- Fixed base of a hand-guided master arm on a ship's console. It carries the arm and houses the electronics. 100 a year; dry, salt air.
- Datum: outer face of the connector wall x 0, centreline y 0, underside z 0. Room: 140 x 100 x 60 mm.
- The first joint stands upright on top at x 98. Its body is 28 across and 31 deep. Its 37 flange sinks 1.9 into the top, with four M2 screws on a 32.2 circle and a 2.5 dowel 16.25 toward +x. It passes on 17 N m about its axis and 21 N m of tilt.
- Display: face 10 (x) by 15 at x 44, y -18, standing 5.8 above a board held at x 22 and 58. Three 2 mm light pipes at x 30.5, y -28, -18, -8.
- Sockets at z 35.5: M15 with flats 13.5 apart at y 21, its 17 mm nut turned by spanner; M8 at y -19.
- A removable 4 mm floor carries a 64 x 68 board centred on x 48. Four M4 screws hold the floor to the console, and four M3 screws hold the base to the floor, so these bear the arm's load too.

The joint needs thick metal and the electronics need room, so the roof has two levels. It is 9 mm thick around the joint, where the recess and the M2 holes together go 7.4 deep, and 3 mm over the display.

A block of 6061-T6, milled and anodised black, gives both levels in one piece without tooling, which suits 100 a year. The hollow is cut from below. Its corners have a 6.5 radius, so a 12 mm cutter can clear them at that depth.

The body is 121 x 90 x 54, and narrows to a 32 wide nose beyond the joint. Walls are 3.5. Two bosses hang 6 below the roof and put the 5.8 tall display 0.2 behind its window. The M15 socket's hole has flats against turning. One of the four floor-screw bosses stands back from its corner, at x 21, to leave the spanner room at the nut. The floor lies in a 4 deep rebate.

CAD program (build123d, mm):

```python
"""Base body. Its underside is at z = 0.5 here, so every height is 0.5 more than from the brief's datum."""

import functools
import math
from build123d import *

SEAM = 0.2
LEAD_IN = 0.3
PITCH = {1.6: 0.35, 2: 0.4, 2.5: 0.45, 3: 0.5, 4: 0.7}
PAST_THREAD = 1  # drilled beyond a blind thread
SEAT_D, SEAT_DEPTH, SEAT_BORE, SEAT_THREAD = 37, 2, 28.4, 4
FLANGE_PCD, SCREW_PCD = 32.5, 32.2  # of the dowel, and of the four screws
DOWEL_HOLE = 2.55
SEAT_DOWEL_DEPTH = 3.6
GLUE_PLAY = 0.1
BASE_L, BASE_W, BASE_H, BASE_SIDE_L, BASE_NOSE_W, BASE_CORNER, BASE_BEVEL = 121, 90, 54, 82, 32, 6, 1.5
COLUMN_X = 98
FOOT_OUT = 0.5  # height of the underside: z = 0 is the sole of the floor's rubber feet, before the console's screws squeeze them flush
BASE_TOP = FOOT_OUT + BASE_H
BASE_WALL, BASE_ROOF, BASE_STEP_Z, BASE_STEP_X, BASE_ROOM_R = 3.5, 3, FOOT_OUT + 45, 76, 6.5
PLATE_T = 4
PLATE_INSET = 1.5
PLATE_BOSS_R = 4
PLATE_THREAD = 7
PLATE_SCREWS = [(6.5, -38.5), (21, 38.5), (102, -22), (102, 22)]  # the second stands back from its corner, for the spanner on the link socket's nut
DISPLAY_X, DISPLAY_Y, WINDOW_L, WINDOW_W, WINDOW_R = 44, -18, 15, 10, 0.8  # window's corners rounded
LAMP_X, LAMP_PITCH, LAMP_D = 30.5, 10, 2
LAMPS = [(LAMP_X, DISPLAY_Y + i * LAMP_PITCH) for i in (-1, 0, 1)]
DISPLAY_BOSSES, DISPLAY_BOSS_D, DISPLAY_THREAD = [(22, DISPLAY_Y), (58, DISPLAY_Y)], 7, 5.5
FITTING_Z = FOOT_OUT + 35.5
LINK_Y = 21
LINK_HOLE = 15.1
LINK_FLATS = 13.6
JACK_Y, JACK_HOLE = -19, 8.1  # panel hole of the DC jack (M8 x 0.75)


def polar(radius, angle):
    return radius * math.cos(math.radians(angle)), radius * math.sin(math.radians(angle))


def four(pcd):
    """Four places on the diagonals."""
    return [polar(pcd / 2, 45 + 90 * i) for i in range(4)]


def turned(points):
    """A solid of revolution about z from (radius, z) corners."""
    with BuildPart() as part:
        with BuildSketch(Plane.XZ):
            Polygon(*points, align=None)
        revolve(axis=Axis.Z)
    return part.part


def tapped(d, depth):
    """A blind tapped hole from z = 0 downward."""
    core = (d - PITCH[d]) / 2
    return turned([(0, 0), (0, -depth - PAST_THREAD - 0.6 * core), (core, -depth - PAST_THREAD), (core, -depth), (d / 2, -depth), (d / 2, 0)])


def reamed(d, depth):
    """A blind reamed hole from z = 0 downward."""
    core, drilled = round(d - 0.2, 1) / 2, depth + 0.6
    return turned([(0, 0), (0, -drilled - 0.36 * core), (core, -drilled), (core, -depth), (d / 2, -depth), (d / 2, 0)])


@functools.cache
def seat_room(bore_l):
    """What a link loses to take a joint's housing: pilot recess, bore, four M2 threads and the dowel's hole."""
    r, face, dowel = SEAT_D / 2, -SEAM / 2, reamed(DOWEL_HOLE, SEAT_DOWEL_DEPTH)
    with BuildPart() as room:
        add(turned([(0, 0), (0, -bore_l), (SEAT_BORE / 2, -bore_l), (SEAT_BORE / 2, -SEAT_DEPTH), (r, -SEAT_DEPTH), (r, face - LEAD_IN), (r + LEAD_IN, face), (r + LEAD_IN, 0)]))
        thread = tapped(2, SEAT_THREAD)
        with Locations(*[(x, y, -SEAT_DEPTH) for x, y in four(SCREW_PCD)]):
            add(thread)
        with Locations((-FLANGE_PCD / 2, 0, -SEAT_DEPTH)):
            add(dowel)
    return room.part


def base_outline(inset):
    with BuildSketch() as outline:
        Polygon((0, -BASE_W / 2), (BASE_SIDE_L, -BASE_W / 2), (BASE_L, -BASE_NOSE_W / 2), (BASE_L, BASE_NOSE_W / 2), (BASE_SIDE_L, BASE_W / 2), (0, BASE_W / 2), align=None)
        if inset:
            offset(amount=-inset, kind=Kind.INTERSECTION)
        fillet(outline.vertices(), BASE_CORNER - inset)
    return outline.sketch


def base_room_outline(upper):
    """The base's hollow between its screw bosses; the upper part stops short of the joint's seat and leaves the display's bosses."""
    wall = base_outline(BASE_WALL)
    with BuildSketch() as outline:
        add(wall)
        with Locations(*PLATE_SCREWS):
            Circle(PLATE_BOSS_R, mode=Mode.SUBTRACT)
        if upper:
            Rectangle(2 * BASE_STEP_X, BASE_W, mode=Mode.INTERSECT)
    with BuildSketch() as rounded:
        add(outline.faces().sort_by(SortBy.AREA)[-1])
        offset(amount=-BASE_ROOM_R)
        offset(amount=BASE_ROOM_R)
        if upper:
            with Locations(*DISPLAY_BOSSES):
                Circle(DISPLAY_BOSS_D / 2, mode=Mode.SUBTRACT)
    return rounded.sketch


def link_hole_outline():
    """Its two flats keep the socket from turning."""
    with BuildSketch() as outline:
        Circle(LINK_HOLE / 2)
        Rectangle(LINK_FLATS, 2 * LINK_HOLE, mode=Mode.INTERSECT)
        fillet([v for v in outline.vertices() if abs(v.Y) > 1], 1.6)
    return outline.sketch


BASE_SEAT = Pos(COLUMN_X, 0, BASE_TOP + SEAM / 2) * Rot(0, 0, 180)  # turned so that the dowel lies toward +x

skin, rebate, lower, upper = base_outline(0), base_outline(PLATE_INSET), base_room_outline(False), base_room_outline(True)
seat, plate_thread, display_thread = seat_room(BASE_H / 2), tapped(3, PLATE_THREAD), tapped(2.5, DISPLAY_THREAD)
link_hole = link_hole_outline()
with BuildPart() as base:
    extrude(Pos(0, 0, FOOT_OUT) * skin, amount=BASE_H)
    chamfer(base.faces().sort_by(Axis.Z)[-1].edges(), BASE_BEVEL)
    extrude(Pos(0, 0, FOOT_OUT) * rebate, amount=PLATE_T, mode=Mode.SUBTRACT)
    extrude(lower, amount=BASE_STEP_Z, dir=(0, 0, 1), mode=Mode.SUBTRACT)
    extrude(upper, amount=BASE_TOP - BASE_ROOF, dir=(0, 0, 1), mode=Mode.SUBTRACT)
    add(BASE_SEAT * seat, mode=Mode.SUBTRACT)
    with BuildSketch(Plane.XY.offset(BASE_TOP)):
        with Locations((DISPLAY_X, DISPLAY_Y)):
            RectangleRounded(WINDOW_W, WINDOW_L, WINDOW_R)
        with Locations(*LAMPS):
            Circle((LAMP_D + GLUE_PLAY) / 2)
    extrude(amount=-BASE_ROOF, mode=Mode.SUBTRACT)
    with BuildSketch(Plane.YZ):
        with Locations((LINK_Y, FITTING_Z)):
            add(link_hole)
        with Locations((JACK_Y, FITTING_Z)):
            Circle(JACK_HOLE / 2)
    extrude(amount=BASE_WALL, mode=Mode.SUBTRACT)
    add([Pos(x, y, FOOT_OUT + PLATE_T) * Rot(180, 0, 0) * plate_thread for x, y in PLATE_SCREWS], mode=Mode.SUBTRACT)
    add([Pos(x, y, BASE_STEP_Z) * Rot(180, 0, 0) * display_thread for x, y in DISPLAY_BOSSES], mode=Mode.SUBTRACT)

result = base.part
```
